Each end of a lift-out cup rack is a wall that joins the rack's floor to two guide shelves and serves as its handle. Heights are from the deck on which the rack stands. The floor plate occupies 0 to 10 mm; the shelves, 6 mm thick, have their undersides at 44.5 and 82 mm. All three are PP, 274 mm wide, and stretch 2 mm past the wall's inner face at each end. A robot's fingers can come down to 92 mm just above the wall. Full, the rack weighs about 7.5 kg and is lifted with one hand at each end, often wet. An instrument has two racks, so 400 walls are made a year.

Wall, floor and shelves are to be welded, so the wall is PP as they are. It is routed from 10 mm sheet, 274 mm wide like its neighbours. At 88 mm high it ends flush with the upper shelf and 4 mm below the robot's lowest fingertip.

Three grooves, 2 mm deep and as high as the plates, with some play over the lower shelf, set the heights for welding without a fixture. They leave 8 mm of wall behind them. Those of the shelves carry the shelves' edges as well as the weld does. The floor's is open below, so in a lifted rack the floor and its cups hang on the weld alone. That is at most 37 N at each wall, or 0.14 N per mm of a weld that runs the full 274 mm, as it must; PP carries this easily.

The lower shelf's groove is closed above and below, and 6 mm PP sheet can be some 0.3 mm thicker, which would not enter a groove of 6 mm. So this one is 6.4 mm high, from 44.5 to 50.9 mm, and the shelf is welded lying on its lower edge. The other two are open at the wall's edges and need no play.

A slot of 86 × 23 mm takes four fingertips. Its middle is 30 mm up, in the taller of the two gaps between the plates, with 3 mm left below the lower shelf's groove. Each hand lifts about 37 N, which the wall above the slot carries together with the welded shelves. The rounded ends of the slot suit the router.

CAD program (CadQuery, mm):

```python
"""Rack wall, drawn lying on its outer face: y is the height above the deck, z runs toward the cups."""

import cadquery as cq

RACK_W = 274
RACK_H = 88
RACK_WALL = 10
RACK_BASE = 10
RACK_SHELF = 6
RACK_GROOVE = 2  # the walls' grooves locate base and shelves for welding
SHELF_PLAY = 0.4  # lets thick sheet into the lower shelf's groove; the upper one is open above
SHELF_Z = (44.5, 82)
HAND_SLOT, HAND_Z = (86, 23), 30


def block(x, y, z):
    return cq.Workplane("XY").box(
        x[1] - x[0], y[1] - y[0], z[1] - z[0], centered=False
    ).translate((x[0], y[0], z[0]))


wall = (
    cq.Workplane("XY")
    .center(0, RACK_H / 2)
    .rect(RACK_W, RACK_H)
    .center(0, HAND_Z - RACK_H / 2)
    .slot2D(*HAND_SLOT)
    .extrude(RACK_WALL)
)
for low, high in [(0, RACK_BASE)] + [(z, z + RACK_SHELF + SHELF_PLAY) for z in SHELF_Z]:
    wall = wall.cut(block((-RACK_W, RACK_W), (low, high), (RACK_WALL - RACK_GROOVE, RACK_WALL)))

result = wall
```
